- A robot's neck: it stands on the drive that pans the head and holds the drive that tilts it. Ten a year.
- Datum: the pan drive's output face, on its upright axis. The face has an 8 mm centring bore, four M3 threads on an 18 mm circle and two 3 mm pins, 2 mm high.
- The tilt axis runs sideways, 78 mm ahead of the pan axis and 107 mm up. Its drive is 46 mm across and 44 mm long, central, with the output on the robot's left.
- The tilt drive's rear face has four M3 threads on a 38 mm circle. Its plugs stand out of the side of the case, near the rear.
- Behind the pan axis the collar leaves a radius of 27 mm. The head's opening round the neck is 64 mm wide.
- The head weighs 0.5 kg; either drive can give 10 N m at its peak.
- The tilt drive is already fitted when the neck goes on.

The post has to lean 78 mm forward and end in a sideways socket, which is a natural shape for printing in PA12 and an awkward one for anything else at ten a year.

It begins as a 50 mm round, 2 mm clear of the collar behind, and sweeps forward. The rear 14 mm of the tilt drive sits in a cup 54 mm across with 3.8 mm of wall. Four M3 screws hold it through the cup's end, with their heads let in, so the neck is 27.5 mm from centre on that side and passes the head's opening. A web runs from cup to post, and a window lets the plugs out.

A 26 mm bore goes straight up from a 6 mm floor. It gives the driver a way to the four base screws with the tilt drive in place.

The post itself is amply strong: 10 N m on the 50 mm round with its bore is about 1 MPa. Higher up the bore breaks out at the back, and the 27 mm left in front of it, about 40 mm wide, sees 2 MPa. A printed stub centres the base, and snug slots take the pins.

Those slots alone would be too weak. At the pan drive's 10 N m each pin, 9 mm from the axis, would push with 556 N on 3 x 2 mm of nylon: 93 MPa, about twice what PA12 bears, and the screws' grip on bare nylon would creep away. So the four base holes are 5 mm wide and take flanged M3 compression limiters, 5 mm long, with recesses 7.9 mm across and 1 mm deep in the floor for their flanges. The screws clamp metal to metal, and the four sleeves press on the nylon with 11 MPa.

The model, in CadQuery:

```python
"""Neck post. The tilt actuator's rear end sits in a cup, from which a web runs down into the post."""

import math
import cadquery as cq

CLEARANCE = {3: 3.4}
COUNTERBORE = {3: 6.5}
# flanged sleeves that keep a screw's clamp off the nylon
LIMITER_D = 5
LIMITER_FLANGE_D = 7.5
LIMITER_FLANGE = 1
SMALL_EDGE = 0.3
PRINT_PLAY = 0.2  # a side, round whatever sits in a print
SNUG = 0.1  # a side, where a print takes torque: eased to a push fit
SHOULDER_Z = 1010
PAN_X = -10
HEAD_CENTRE = cq.Vector(-143, 0, 1215)
TILT_IN_HEAD = cq.Vector(55, 0, -30)

# Small actuator
SMALL_D = 46
SMALL_LENGTH = 44
SMALL_OUT = (18, 4, 3)
SMALL_BACK = (38, 4, 3, 45)
SMALL_PILOT = 8
SMALL_PINS = 2

OUTPUT_PROUD = 1
PILOT_LEAD = 1  # a pilot is so much longer than the pins beside it, and centres before they touch
# radial, so that the pins only clock and drive
PIN_SLOT_TRAVEL = 0.6
PIN_SLOT_DEEP = 4
# latching and angled, the size of an XT30 (2+2); one in, one out
PLUG_WIDE = 7
PLUG_HIGH = 12
PLUG_LONG = 11
PLUG_APART = 9
PLUG_FROM_BACK = 10
PLUG_ROOM = 3
TIE_BAR_SIZE = 12
TIE_BAR_Z = 12
NECK_SHELF_Z = SHOULDER_Z + TIE_BAR_Z + TIE_BAR_SIZE / 2
NECK_SHELF_THICK = 5
PAN_FACE = NECK_SHELF_Z + NECK_SHELF_THICK + SMALL_LENGTH
NECK_ROWS = [(0, 0, 25, 25, 2), (14, -2, 25, 25, 2), (42, -15, 25, 26, 2.4), (70, -39, 27, 27, 3.5), (92, -62, 24, 26.5, 4)]  # z, x, half x, half y, fullness
NECK_BORE = 26
NECK_FLOOR = 6
NECK_CHEEK = 5.5
NECK_SEAT = 4
NECK_CUP = 54
NECK_CUP_LONG = 14
NECK_ROOT_AT = (-52, 80)
NECK_ROOT = 40
TILT_IN_NECK = HEAD_CENTRE + TILT_IN_HEAD - cq.Vector(PAN_X, 0, PAN_FACE + OUTPUT_PROUD)
TILT_MOTOR = cq.Plane(
    origin=TILT_IN_NECK + cq.Vector(0, -SMALL_LENGTH / 2, 0), xDir=(1, 0, 1), normal=(0, -1, 0)
)
FAR = 300


def oval(z, half_x, half_y, fullness, x=0):
    """A section between an ellipse (fullness 2) and a rectangle."""
    points = []
    for k in range(24):
        c, s = math.cos(k * math.pi / 12), math.sin(k * math.pi / 12)
        r = (abs(c) ** fullness + abs(s) ** fullness) ** (-1 / fullness)
        points.append(cq.Vector(x + half_x * r * c, half_y * r * s, z))
    return cq.Wire.assembleEdges([cq.Edge.makeSpline(points, periodic=True, parameters=list(range(25)))])


def on_circle(centre, d, angle):
    return (centre[0] + d / 2 * math.cos(angle), centre[1] + d / 2 * math.sin(angle))


# The web: two circles and their common tangents
back_y = SMALL_LENGTH / 2 + NECK_CHEEK
axis, root = (TILT_IN_NECK.x, TILT_IN_NECK.z), NECK_ROOT_AT
along = math.atan2(root[1] - axis[1], root[0] - axis[0])
lean = math.acos((NECK_CUP - NECK_ROOT) / 2 / math.dist(axis, root))
across, back = along + lean, along - lean
web = (
    cq.Workplane("XZ", origin=(0, back_y, 0))
    .moveTo(*on_circle(axis, NECK_CUP, across))
    .lineTo(*on_circle(root, NECK_ROOT, across))
    .threePointArc(on_circle(root, NECK_ROOT, along), on_circle(root, NECK_ROOT, back))
    .lineTo(*on_circle(axis, NECK_CUP, back))
    .threePointArc(on_circle(axis, NECK_CUP, along + math.pi), on_circle(axis, NECK_CUP, across))
    .close()
    .extrude(NECK_CHEEK + NECK_CUP_LONG)
)

post = cq.Solid.makeLoft([oval(z, half_x, half_y, fullness, x) for z, x, half_x, half_y, fullness in NECK_ROWS])
part = cq.Workplane(obj=post).union(web)

# The actuator's seat in the cup
part = part.cut(
    cq.Workplane(TILT_MOTOR).circle(SMALL_D / 2 + PRINT_PLAY).extrude(SMALL_LENGTH, both=True)
)

# Lets the actuator's two plugs through the wall
window = cq.Plane(
    origin=TILT_MOTOR.toWorldCoords((SMALL_D / 2 - PLUG_ROOM, 0, PLUG_FROM_BACK - SMALL_LENGTH)),
    xDir=TILT_MOTOR.yDir,
    normal=TILT_MOTOR.xDir,
)
window_outline = (
    cq.Sketch()
    .rect(PLUG_APART + PLUG_WIDE + 2 * PLUG_ROOM, PLUG_HIGH + 2 * PLUG_ROOM)
    .vertices()
    .fillet(PLUG_ROOM)
)
part = part.cut(cq.Workplane(window).placeSketch(window_outline).extrude(2 * PLUG_LONG))

# The pilot under the post, and the bore down to its floor
pilot = (
    cq.Workplane("XY")
    .circle((SMALL_PILOT - PRINT_PLAY) / 2)
    .extrude(-(SMALL_PINS + PILOT_LEAD))
    .faces("<Z")
    .chamfer(SMALL_EDGE)
)
part = part.union(pilot)
part = part.cut(
    cq.Workplane("XY", origin=(0, 0, NECK_FLOOR)).circle(NECK_BORE / 2).extrude(FAR - NECK_FLOOR)
)

# Holes for the sleeves
part = (
    part.copyWorkplane(cq.Workplane("XY", origin=(0, 0, NECK_FLOOR)))
    .polarArray(SMALL_OUT[0] / 2, 45, 360, SMALL_OUT[1])
    .cboreHole(LIMITER_D, LIMITER_FLANGE_D + 2 * PRINT_PLAY, LIMITER_FLANGE, NECK_FLOOR)  # the flanges lie flush with the floor
)

# Slots for the pins of the actuator's output, with a lead-in
slot_wide = SMALL_OUT[2] + 2 * SNUG
lead_wide = slot_wide + 2 * SMALL_EDGE
for y in (-SMALL_OUT[0] / 2, SMALL_OUT[0] / 2):
    at_pin = cq.Workplane("XY", origin=(0, y, 0))
    slot = at_pin.slot2D(PIN_SLOT_TRAVEL + slot_wide, slot_wide, 90).extrude(PIN_SLOT_DEEP)
    lead_in = (
        cq.Workplane("XY", origin=(0, y, 0))
        .slot2D(PIN_SLOT_TRAVEL + lead_wide, lead_wide, 90)
        .workplane(offset=SMALL_EDGE)
        .slot2D(PIN_SLOT_TRAVEL + slot_wide, slot_wide, 90)
        .loft()
    )
    part = part.cut(slot).cut(lead_in)

# Clearance holes under the tilt actuator's screws, and counterbores over them
web_back = cq.Plane(origin=(TILT_IN_NECK.x, back_y, TILT_IN_NECK.z), xDir=(1, 0, 1), normal=(0, 1, 0))
part = (
    part.copyWorkplane(cq.Workplane(web_back))
    .polarArray(SMALL_BACK[0] / 2, SMALL_BACK[3], 360, SMALL_BACK[1])
    .cboreHole(CLEARANCE[3], COUNTERBORE[3], NECK_CHEEK - NECK_SEAT, NECK_CHEEK)
)

result = part
```
